Inside an encoder, a code disc turns between a housing and a round circuit board, and dust must be kept from it. Depths are measured down from the board's underside, positions from the axis.

- Board: 63 mm across, 1.6 mm thick, with a 2.1 mm locating hole at (-21, 6).
- Housing: a step 60 mm across, its top 12 mm down and its shoulder 13 mm down.
- A light source is soldered to the board at (-19.5, 0): a can 4.7 mm across with a 5.4 mm flange near the board. It reaches 6.7 mm down and must stand upright over the track.
- The disc, 43 mm across, has its top 7.8 mm down.
- Eight contact pins, 1.27 mm apart, pass at x = -25.5.
- Three hexagon posts, 5 mm across flats, stand at radius 26.
- 90 °C; 20,000 a year.

One moulding can close the gap and also hold the light source, which its thin legs alone would let lean. PBT with 30% glass keeps its shape at 90 °C.

The wall is 12.8 mm high, 0.2 mm less than the room, so the posts set the board's height and the ring is never squeezed. It laps the housing's step by 0.8 mm, with 0.1 mm of play round it. At about 60 mm inside it passes outside the posts. The wall is 1.15 mm thick at the bottom and 1.6 mm at the board, from the draft on both sides.

On the source's side a web 1.4 mm thick lies against the board. From it hangs a sleeve 5 mm long with a 4.8 mm bore, which guides the can upright and stops 2.8 mm above the disc. A wider seat at its top takes the can's flange. A slot in the web lets the eight pins through.

A peg of 1.9 mm enters the board's hole, so ring and source can't turn apart.

The model, in FreeCAD:

```python
"""Dust ring. Closes the gap between housing and main board, and holds the emitter over the track; z = 0 lies against the board."""

import math

import FreeCAD as App
import Part
from FreeCAD import Vector

STEP_D = 60
STEP_H = 1
TRACK_R = 19.5
POST_H = 12
BOARD_T = 1.6
STRIP_X = -25.5
STRIP_PINS = 8
STRIP_PITCH = 1.27
DUST_WALL = 1.4
PEG_AT = (-21, 6)
PEG_D = 2
CAN_D = 4.7
CAN_FLANGE_D = 5.4
CAN_LIFT = 0.5
SLEEVE_H = 5


def lean(depth, angle):
    return depth * math.tan(math.radians(angle))


def section(points):
    """Half a section through the axis, from (radius, station) corners."""
    corners = [Vector(r, 0, z) for r, z in points]
    return Part.Face(Part.makePolygon(corners + corners[:1]))


def peg(diameter, z0, z1, draft):
    """A drafted boss or core pin, of that diameter at its tip z1."""
    height = abs(z1 - z0)
    return Part.makeCone(diameter / 2 + lean(height, draft), diameter / 2, height, Vector(0, 0, z0), Vector(0, 0, z1 - z0))


DUST_H = POST_H + STEP_H - 0.2

inside = STEP_D / 2 + 0.1
ring = section([(inside - lean(DUST_H, 0.7), 0), (inside, -DUST_H), (inside + DUST_WALL - 0.25, -DUST_H), (inside + DUST_WALL, 0)])
ring = ring.revolve(Vector(0, 0, 0), Vector(0, 0, 1), 360)

plate = Part.makeBox(19, 17, DUST_WALL, Vector(-TRACK_R - 5 - 19 / 2, -17 / 2, -DUST_WALL))
plate = plate.makeFillet(3, [e for e in plate.Edges if e.BoundBox.ZLength > DUST_WALL / 2])
plate = plate.common(Part.makeCylinder(inside + 0.5, DUST_WALL, Vector(0, 0, -DUST_WALL)))

emitter = Vector(-TRACK_R, 0, 0)
part = ring.fuse(plate).fuse(peg(CAN_D + 2.8, 0, -SLEEVE_H, 1).translated(emitter))
part = part.cut(peg(CAN_D + 0.1, 0, -SLEEVE_H, 0.5).translated(emitter))
part = part.cut(peg(CAN_FLANGE_D + 0.3, 0, -CAN_LIFT - 0.7, 3).translated(emitter))

strip_l = STRIP_PINS * STRIP_PITCH + 1.5
part = part.cut(Part.makeBox(3.2, strip_l, 2 * DUST_WALL, Vector(STRIP_X - 3.2 / 2, -strip_l / 2, -DUST_WALL)))
part = part.fuse(peg(PEG_D - 0.1, 0, BOARD_T, 1).translated(Vector(*PEG_AT, 0)))

result = part.removeSplitter()
Part.show(result)
```
